A seat that lifts patients hangs on a triangular bracket, and I need its lower member. Datum is a point on the rear face of a vertical steel plate. The upper member, a 35 mm square tube, leaves that face 108 mm above the datum and falls rearward at 15.6°. Your piece starts at the datum and props the upper member from below, in the same middle plane. A 6 mm hole through the vertical plate at the datum vents it. Two plates that hold the lift actuator's rear pin lie against its sides close to the vertical plate; their inner faces are 30 mm apart. The actuator swings underneath, so stay higher than 17 mm below the datum. The force along the piece reaches 3 kN, push or pull. Indoors, 300 a year.

Strength doesn't set the section here. The two actuator plates do: they must lie flat on the sides, 30 mm apart, so I take 30 mm square tube. With a 2 mm wall it has 217 mm², and 3 kN is 14 MPa, so S235 is ample.

The tube rises rearward by 5°, which opens the gap over the swinging actuator. It then meets the upper member's underside at 20.6°, about 246 mm from the plate along its axis. That flat angle makes a cut some 85 mm long, which gives the weld plenty of length. The piece is sawn from stock; the plate end gets its 5° cut, and the long slant is milled so that it lies close against the upper tube. Both ends are welded all round.

CAD program (OpenSCAD, mm):

```openscad
// Lower strut.
//
// The origin is the datum on the plate. x runs forward along the tube's axis, so the piece is drawn level; in place it rises rearward by PROP_ANGLE.

$fn = 96;

TUBE_H = 25;
TUBE_WALL = 2;
TUBE_R = 3;
CROSS_X = 356;
CROSS_Z = [482, 590];
SEAT_PIVOT = [-15, 492];
BRACKET_T = 8;
BRACKET_X = CROSS_X - TUBE_H / 2 - BRACKET_T;  // where the struts meet their plate
STRUT = 35;
PROP = 30;
PROP_ANGLE = 5;
STRUT_ANGLE = atan2(CROSS_Z[1] - SEAT_PIVOT[1], BRACKET_X - SEAT_PIVOT[0]);
PROP_MEET = STRUT_ANGLE + PROP_ANGLE;
PROP_L = ((CROSS_Z[1] - CROSS_Z[0]) * cos(STRUT_ANGLE) - STRUT / 2) / sin(PROP_MEET);
eps = 1;

module rounded_rectangle(w, h, r) {
    offset(r = r)
        square([w - 2 * r, h - 2 * r], center = true);
}

module box_section(w, h, wall, r = TUBE_R) {
    difference() {
        rounded_rectangle(w, h, r);
        rounded_rectangle(w - 2 * wall, h - 2 * wall, r - wall);
    }
}

// The side view between the two mitred ends, a little taller than the tube.
module side_view() {
    z = PROP / 2 + eps;
    polygon([
        [-PROP_L - z / tan(PROP_MEET), -z],
        [z * tan(PROP_ANGLE), -z],
        [-z * tan(PROP_ANGLE), z],
        [-PROP_L + z / tan(PROP_MEET), z]
    ]);
}

intersection() {
    translate([-PROP_L - 50, 0, 0])
        rotate([90, 0, 90])
            linear_extrude(height = PROP_L + 60)
                box_section(PROP, PROP, TUBE_WALL);
    rotate([90, 0, 0])
        linear_extrude(height = PROP + 2 * eps, center = true)
            side_view();
}
```
